A drone's wing slides onto the fuselage and must latch by itself. This pin is fixed in the wing's end rib and enters a sprung latch plate in the fuselage.

All distances run inward from the inner face of the fuselage's rib.

- Wing rib, 3 mm, from −6 to −3, hole 8.2 mm; fuselage rib, 3 mm, from −3 to 0, hole 8.3 mm. Both are plywood and vary a little in thickness.
- Latch plate: 3 mm thick, from 0.1 to 3.1, with an 8.8 mm hole. At rest the hole's upper edge is 2.5 mm above the pin's axis; the plate can rise 1.9 mm.
- The plate's housing: aluminium, from 0 to 9, with an 8.2 mm hole on the pin's axis. The room behind it is free.
- The pin must lift the plate as it enters, and hold 300 N of pull on the wing.
- It goes into the wing rib from the wing's side.
- Thousands of cycles, grit and damp.
- 300 a year.

The plate's edge rests 2.5 mm above the axis, so the nose must start smaller than that and grow to full size. I taper it from 3.6 mm diameter to 8 over 7 mm. It slips under the edge and lifts the plate 1.5 mm, within its 1.9.

Behind the nose is a groove of 4.8 mm diameter. The plate drops in and overlaps the shoulder by 1.5 mm. The plate pulls on one side only, some 3.2 mm off the axis, so at 300 N the groove sees about 105 MPa in pull and bending, half of what 304 yields at. Stainless 304 resists damp and grit, and the pin is turned complete from bar.

The groove runs from −0.5 to 3.7. That leaves 0.6 mm on each side of the plate, which absorbs the scatter of two plywood ribs.

A collar 16 mm across and 2 thick bears on the wing rib. It spreads the pull to about 2 MPa, so the joint does not rely on glue alone.

The model, in CadQuery:

```python
"""Lock pin."""

import cadquery as cq

PLY = 3
LOCK_D = 8
LOCK_GROOVE_D = 4.8
LOCK_PLATE = (16, 20, 3)


def turned(*profile):
    """A round piece from the corners of its half section, as (radius, z)."""
    return cq.Workplane("XZ").polyline(profile).close().revolve(360, (0, 0, 0), (0, 1, 0))


def lock_pin_profile():
    collar, groove_start, groove_end = -2 * PLY, -0.5, LOCK_PLATE[2] + 0.7  # the groove takes up the scatter of two plies
    radius, groove = LOCK_D / 2, LOCK_GROOVE_D / 2
    return [(8, collar - 2), (8, collar), (radius, collar), (radius, groove_start), (groove, groove_start), (groove, groove_end), (radius, groove_end), (radius, 5), (groove - 0.6, 12)]


outside = lock_pin_profile()

result = turned(*outside, (0, outside[-1][1]), (0, outside[0][1]))
```
